- Lower body of a window robot; carries its units. 50,000 a year.
- Datum: glass z=0, body centre; mm.
- Shell: seam z=37.5, outline 262 long, 121 waist, 131 shoulders. Its posts end at z=56: (118,-20) (-118,20) (34,44) (35.5,-44) (-2,47) (15,-47); 2.9 screws from below.
- Discs: x=±73, tops z=16; seals 76–82 across need 3.5 height.
- Gear cases there: 20 spigots, flanges z=28, 2 N m; screws from each axis (-17,-17) (17.5,-17) (44,11.3) (-20,14), signs reversed at x=-73.
- Their motors, each resting on a rib: cans 27.7 across, along x from -30 to 17 at y=35 from each axis, signs reversed likewise; z=36.5.
- Suction chamber's cover: z=30, 97x42, screws (±24,±24.5), 2.8 kPa.
- Fan lugs z=40: (-12,42) (23.5,38.5) (25,-40.5) (2,-48.3).
- Tank ears z=61: (-10,-47.5) (-72,47.5).
- Main board z=53.5: (36.5,-30.5) (35,30) (107,-34).
- Battery 54x30x22 at (72,-40.5), underside z=27.
- Socket: M8 neck, flange x=125.1, z=40.8.
- Nozzles, 21.4 wide, cross the seam at x=-30.5.
- Infrared window 15x9 at (0,36); board above, z=27.8, screws (-3,27) (15,27).
- Exhaust 5 l/s; spray, 40 °C.

Most units stand on this piece, each at its own height, so I make it one ABS moulding with a 2.2 mm wall and let posts grow from the floor. It parts at the seam; only the socket's mouth needs a slide.

The shell's screws sit deep inside hollow towers, open from below. Their 6.4 mm bore passes the screw's head, and a 2 mm web at the top takes the clamping force. The posts for fan, tank and board are cored from below too, which avoids thick plastic.

The floor's underside lies at z = 19.5, which gives the disc seals their 3.5 mm. Two low round ribs keep each foam ring in place. A 2 mm wall encloses the suction chamber and stops at z = 28.6, under the cover's gasket. Inside it, a window over each disc lets the air in.

Thirteen slots of 13 x 2 mm let exhaust air out. A lip 2.5 mm high locates the shell, and ribs tie the socket's wall to the end wall against the pull of the plug.

CAD program (CadQuery, mm):

```python
"""Base."""

import math
import cadquery as cq

DISC_X = 73
BODY = (131, 60.5, 170, 52, 6.5)
FLOOR_Z, FOOT_Z, SEAM_Z, CREASE_Z, CROWN_Z = 19.5, 26.5, 37.5, 54, 78
FLOOR_IN, FOOT_IN, CREASE_IN = 13, 1, 1.4
WALL = 2.2
PLATE = 2
RIB = 1.3
DRAFT = 1
LIP, LIP_H = 1.1, 2.5  # the base's lip inside the shell
PILOT, CLEAR, BOSS = 2.3, 3.3, 6  # for 2.9 mm thread-forming screws
SHELL_SCREWS = [(118, -20), (-118, 20), (34, 44), (35.5, -44), (-2, 47), (15, -47)]
TOWER_Z = 56
TOWER_BORE = 6.4
FLOOR_VENTS, VENT_SLOT = [(0, -32, 9), (-25, 38, 4)], (4.2, 2, 13)  # x, y, count; pitch, width, length
WINDOW_AT = (0, 36)
WINDOW = (15, 9)
PANE_BOARD_Z = 27.8
PANE_SCREWS = [(-3, 27), (15, 27)]
PRY_NOTCH = (9, 0.6)  # in the seam on the far side; it also clears the shell's gate
TAB_R, TAB_TOP, SOCKET_Z, SOCKET_MOUTH = 11, 47.5, 40.8, 11.2  # the mouth takes the plug's 10.5 mm screw collar
SOCKET_X, SOCKET_NECK, SOCKET_FLAT = 125.1, 8, 3.5  # the seat of the socket's flange; its thread, and the flat that keeps it from turning
NOZZLE_X, NOZZLE_Z, NOZZLE_R, NOZZLE_LOW = -30.5, 39.5, 10.7, 11.3
SEAL_R = (38, 41)
SEAL_WALL_Z = 17.6
MOTOR_D, MOTOR_L, MOTOR_X, MOTOR_Y, MOTOR_Z = 27.7, 47, 17, 35, 36.5
TRAY_Z = 28
SPIGOT_D = 20
CASE_LUGS = [((-17, -17), (-13, -13)), ((17.5, -17), (14, -12)), ((44, 11.3), (37, 9)), ((-20, 14), (-15, 10.5))]  # screw, root
DRIVES = {"A": cq.Location((-DISC_X, 0, 0), (0, 0, 1), 180), "B": cq.Location((DISC_X, 0, 0))}
CHAMBER, CHAMBER_Z, GASKET_T, SQUEEZE = (95, 40, 8), 30, 2, 0.6
CHAMBER_SCREWS = [(x, y) for x in (-24, 24) for y in (-24.5, 24.5)]
BOWL_TOP = 42
FAN_SCREWS = [(-12, 42), (23.5, 38.5), (25, -40.5), (2, -48.3)]
TANK_TOP = 63
TANK_EARS = [((-10, -47.5), (-15, -45.5)), ((-72, 47.5), (-67, 46.5))]
BATTERY = (54, 30, 22)
BATTERY_AT = (72, -40.5, 27)
BATTERY_PAD = (36, 24, 2)
BATTERY_RIBS = (60, 84)
BOARD_Z = 53.5
BOARD_POSTS = [(36.5, -30.5), (35, 30), (107, -34)]
INSIDE_Z = FLOOR_Z + WALL


def tan(degrees):
    return math.tan(math.radians(degrees))


def polar(r, degrees):
    return cq.Vector(r * math.cos(math.radians(degrees)), r * math.sin(math.radians(degrees)), 0)


def group(shapes):
    """Several solids on one workplane."""
    return cq.Workplane().newObject(list(shapes))


def centres(shape):
    """A plan's corner centre, and the radius of its side: hollow if positive."""
    half_l, half_w, end_r, corner_r, turn = shape
    corner = cq.Vector(half_l - end_r, 0, 0) + polar(end_r - corner_r, turn)
    rise = half_w - corner.y
    return corner, (corner.x ** 2 + rise ** 2 - corner_r ** 2) / (2 * (corner_r - rise))


def plan(shape, z, inset):
    """Eight tangent arcs."""
    half_l, half_w, _, corner_r, turn = shape
    corner, side_r = centres(shape)
    first, last = polar(1, turn), ((cq.Vector(0, half_w + side_r, 0) - corner) * side_r).normalized()
    a, b, c = (corner + way * (corner_r - inset) for way in (first, (first + last).normalized(), last))
    at = lambda p, x, y: cq.Vector(p.x * x, p.y * y, z)
    arcs = [(at(a, s, -1), cq.Vector(s * (half_l - inset), 0, z), at(a, s, 1)) for s in (1, -1)]
    arcs += [(at(c, 1, s), cq.Vector(0, s * (half_w - inset), z), at(c, -1, s)) for s in (1, -1)]
    arcs += [(at(a, x, y), at(b, x, y), at(c, x, y)) for x in (1, -1) for y in (1, -1)]
    return cq.Wire.assembleEdges([cq.Edge.makeThreePointArc(*points) for points in arcs])


def skin(shape, rows):
    """A solid through a plan at rows of height and inset."""
    return cq.Solid.makeLoft([plan(shape, z, inset) for z, inset in rows], True)


def post(at, root, tip, d, draft=DRAFT):
    """A boss or core pin along z, d across at its tip."""
    height = abs(tip - root)
    foot, way = cq.Vector(at[0], at[1], root), cq.Vector(0, 0, tip - root)
    if not draft:
        return cq.Solid.makeCylinder(d / 2, height, foot, way)
    return cq.Solid.makeCone(d / 2 + height * tan(draft), d / 2, height, foot, way)


def pilot(at, mouth, floor):
    """The hole for a thread-forming screw."""
    return post(at, mouth, floor, PILOT + 0.08 - 2 * abs(floor - mouth) * tan(0.6), 0.6)


def drafted(outline, root, tip, draft=DRAFT):
    """A prism along z with the outline at its tip; the outline is a function of how far it is grown."""
    wide = outline(abs(tip - root) * tan(draft)).moved(cq.Location((0, 0, root)))
    return cq.Solid.makeLoft([wide, outline(0).moved(cq.Location((0, 0, tip)))], True)


def rib(x, y, root, tip, radius=0.0, draft=0.5):
    """A drafted block between two x and two y."""
    (x0, x1), (y0, y1) = sorted(x), sorted(y)

    def outline(grow):
        middle = ((x0 + x1) / 2, (y0 + y1) / 2, 0)
        wire = cq.Workplane("XY", origin=middle).rect(x1 - x0 + 2 * grow, y1 - y0 + 2 * grow).val()
        return wire.fillet2D(radius + grow, wire.Vertices()) if radius else wire

    return drafted(outline, root, tip, draft)


def span(middle, width):
    return middle - width / 2, middle + width / 2


def wall_ring(r0, r1, root, tip):
    """A round rib, drafted on both sides."""
    lean = abs(tip - root) * tan(DRAFT)
    return (
        cq.Workplane("XZ")
        .polyline([(r0 - lean, root), (r1 + lean, root), (r1, tip), (r0, tip)])
        .close()
        .revolve(360, (0, 0, 0), (0, 1, 0))
        .val()
    )


def arch(r, low, front, back):
    """An arch about the origin, a little narrower at its foot, drafted toward its front."""
    def outline(grow):
        big, foot = r + grow, r + grow - low * tan(DRAFT)
        return (
            cq.Workplane("XY")
            .moveTo(big, 0)
            .threePointArc((0, big), (-big, 0))
            .lineTo(-foot, -low - grow)
            .lineTo(foot, -low - grow)
            .close()
            .val()
        )

    return drafted(outline, back, front, 0.6)


def facing(origin, way):
    """A place on a wall: z points out of it and y up."""
    way = cq.Vector(way)
    return cq.Location(cq.Plane(origin, cq.Vector(0, 0, 1).cross(way), way))


def nozzle_place(side):
    side_r = centres(BODY)[1]
    way = cq.Vector(-NOZZLE_X / side_r, side * math.sqrt(1 - (NOZZLE_X / side_r) ** 2), 0)
    return facing(cq.Vector(0, side * (BODY[1] + side_r), NOZZLE_Z) - way * side_r, way)


NOZZLES = [nozzle_place(-1), nozzle_place(1)]
SHOULDER = centres(BODY)[0] + cq.Vector(0, BODY[3], 0)  # where the body is widest
END_WALL = facing((BODY[0], 0, 0), (1, 0, 0))


def base_body(depth):
    """The base's outside, or the surface that lies so deep under it."""
    return skin(BODY, [(FLOOR_Z + depth, FLOOR_IN + 0.27 * depth), (FOOT_Z + 0.55 * depth, FOOT_IN + 0.95 * depth), (SEAM_Z + (LIP_H + 1) * bool(depth), 0.98 * depth)])


def wall_notches():
    """Where the nozzles pass the seam."""
    return [arch(NOZZLE_R + 0.2, NOZZLE_LOW + 0.2, 2, -4).moved(place) for place in NOZZLES]


def socket_mouth(reach):
    """The way for the plug's collar, and the flatted hole for the socket's neck."""
    neck = post((0, 0), 0.5, -PLATE - 0.5, SOCKET_NECK + 0.1, 0).cut(rib((SOCKET_FLAT + 0.05, SOCKET_NECK), span(0, SOCKET_NECK), -4, 1, draft=0))
    return post((0, 0), BODY[0] - SOCKET_X + reach, 0, SOCKET_MOUTH).fuse(neck).moved(facing((SOCKET_X, 0, SOCKET_Z), (1, 0, 0)))


def base_cores():
    """The hollows of the towers and posts, open from below."""
    posts = [(at, BOARD_Z) for at in BOARD_POSTS] + [(at, TANK_TOP - PLATE) for at, _ in TANK_EARS] + [(at, BOWL_TOP - PLATE) for at in FAN_SCREWS]
    return [(at, TOWER_Z - PLATE, TOWER_BORE) for at in SHELL_SCREWS] + [(at, top - 10, 4) for at, top in posts]


def chamber_outline(grow, root, tip, draft=DRAFT):
    return rib(span(0, CHAMBER[0] + 2 * grow), span(0, CHAMBER[1] + 2 * grow), root, tip, CHAMBER[2] + grow, draft)


root, (bat_x, bat_y, bat_z) = FLOOR_Z + 1, BATTERY_AT

# what stands on the floor
inner = (
    cq.Workplane(obj=chamber_outline(0, root, CHAMBER_Z - GASKET_T + SQUEEZE))
    .cut(chamber_outline(-PLATE, CHAMBER_Z, root - 1))
    .union(group(post(at, root, CHAMBER_Z, BOSS) for at in CHAMBER_SCREWS))
    .union(group(post(at, root, TOWER_Z, TOWER_BORE + 3.2, 0.7) for at in SHELL_SCREWS))
    .union(group(post(at, root, BOARD_Z, BOSS + 1, 0.7) for at in BOARD_POSTS))
    .union(group(post(at, root, TANK_TOP - PLATE, BOSS + 1, 0.7) for at, _ in TANK_EARS))
    .union(group(post(at, root, BOWL_TOP - PLATE, BOSS + 1, 0.7) for at in FAN_SCREWS))
    .union(group(post(at, root, PANE_BOARD_Z, BOSS) for at in PANE_SCREWS))
)
for place in DRIVES.values():
    can = post((0, 0), -MOTOR_L, 0, MOTOR_D + 0.1, 0).moved(facing((MOTOR_X, MOTOR_Y, MOTOR_Z), (1, 0, 0)))
    cradle = rib(span(-18, 1.6), span(MOTOR_Y, 24), root, TRAY_Z).cut(can)
    inner = (
        inner.union(group([post((0, 0), root, TRAY_Z, SPIGOT_D + 6.6).moved(place)]))
        .union(group(post(at, root, TRAY_Z, BOSS).moved(place) for at, _ in CASE_LUGS))
        .union(group([cradle.moved(place)]))
    )
for x in BATTERY_RIBS:
    inner = inner.union(rib(span(x, RIB), (-22, -BODY[1] - 5), root, bat_z - BATTERY_PAD[2] + SQUEEZE)).union(
        group(rib(span(x, RIB + 0.2), (bat_y + s * (BATTERY[1] / 2 + 0.3), bat_y + s * (BATTERY[1] / 2 + 3.7)), root, bat_z + 8) for s in (-1, 1))
    )
inner = (
    inner.union(group(rib((bat_x + s * (BATTERY[0] / 2 + 0.3), bat_x + s * (BATTERY[0] / 2 + 1.8)), span(bat_y, 8), root, bat_z + 8) for s in (-1, 1)))
    .union(rib((SOCKET_X - PLATE + 0.06, SOCKET_X - 0.06), span(0, 16.4), root, SOCKET_Z + 6.5))
    .union(group(rib((SOCKET_X - 1, BODY[0]), span(y, RIB), root, SEAM_Z + 2) for y in (-7.2, 7.2)))  # tie the socket's rib to the end wall
    .intersect(skin(BODY, [(FLOOR_Z + 1.1, FLOOR_IN + 0.3), (FOOT_Z + 0.6, FOOT_IN + 1.1), (CROWN_Z, 1.1)]))
)

tab = (
    cq.Workplane(obj=skin(BODY, [(SEAM_Z, 0), (CREASE_Z, CREASE_IN)]))
    .cut(skin(BODY, [(SEAM_Z - 1, WALL), (CREASE_Z, WALL - 0.3)]))
    .intersect(arch(TAB_R, 3, 2, -4.5).moved(END_WALL * cq.Location((0, TAB_TOP - TAB_R, 0))))
)

pry_notch = rib(span(SHOULDER.x, PRY_NOTCH[0]), span(SHOULDER.y, 4), SEAM_Z + 0.1, SEAM_Z - PRY_NOTCH[1]).cut(
    skin(BODY, [(SEAM_Z - 1, LIP + 0.03), (SEAM_Z, LIP + 0.05), (SEAM_Z + LIP_H, LIP + 0.1)])
)
base = (
    cq.Workplane(obj=base_body(0))
    .union(skin(BODY, [(SEAM_Z, LIP + 0.05), (SEAM_Z + LIP_H, LIP + 0.1)]))
    .cut(base_body(WALL))
    .cut(group(wall_notches()))
    .union(tab)
    .union(inner)
    .cut(group([socket_mouth(1)]))
    .cut(group([pry_notch]))
)
for place in DRIVES.values():  # the seal's groove, the drive's seat and the air's window
    window = post((0, 0), FLOOR_Z - 1, INSIDE_Z + 1, 2 * SEAL_R[0] - 6, 0).moved(place).intersect(chamber_outline(-PLATE - 0.4, CHAMBER_Z, 0, 0))
    base = (
        base.union(group(wall_ring(*span(r, RIB), root, SEAL_WALL_Z).moved(place) for r in (SEAL_R[0] - 1, SEAL_R[1] + 1)))
        .cut(group([post((0, 0), TRAY_Z + 1, FLOOR_Z - 1, SPIGOT_D + 0.05, 0.5).moved(place)]))
        .cut(group([post((0, 0), TRAY_Z + 1, TRAY_Z - 1.2, SPIGOT_D + 4).moved(place)]))
        .cut(group(pilot(at, TRAY_Z, INSIDE_Z - 0.4).moved(place) for at, _ in CASE_LUGS))
        .cut(group([window]))
    )
base = (
    base.cut(group(post(at, FLOOR_Z - 1, top, d, 0.7) for at, top, d in base_cores()))
    .cut(group(post(at, TOWER_Z - 3, TOWER_Z, CLEAR, 0) for at in SHELL_SCREWS))
    .cut(group(pilot(at, top + 10, top + 1.5) for at, top, d in base_cores() if d < TOWER_BORE))
    .cut(group(pilot(at, CHAMBER_Z, INSIDE_Z - 0.4) for at in CHAMBER_SCREWS))
    .cut(group(pilot(at, PANE_BOARD_Z, FLOOR_Z + 1.1) for at in PANE_SCREWS))
)
pitch, width, length = VENT_SLOT
for x, y, count in FLOOR_VENTS:
    base = base.cut(cq.Workplane("XY", origin=(x, y, FLOOR_Z)).rarray(pitch, pitch, count, 1).slot2D(length, width, 90).extrude(WALL))
base = base.cut(cq.Workplane("XY", origin=(*WINDOW_AT, FLOOR_Z)).slot2D(WINDOW[0] + 0.15, WINDOW[1] + 0.15).extrude(WALL))

result = base
```
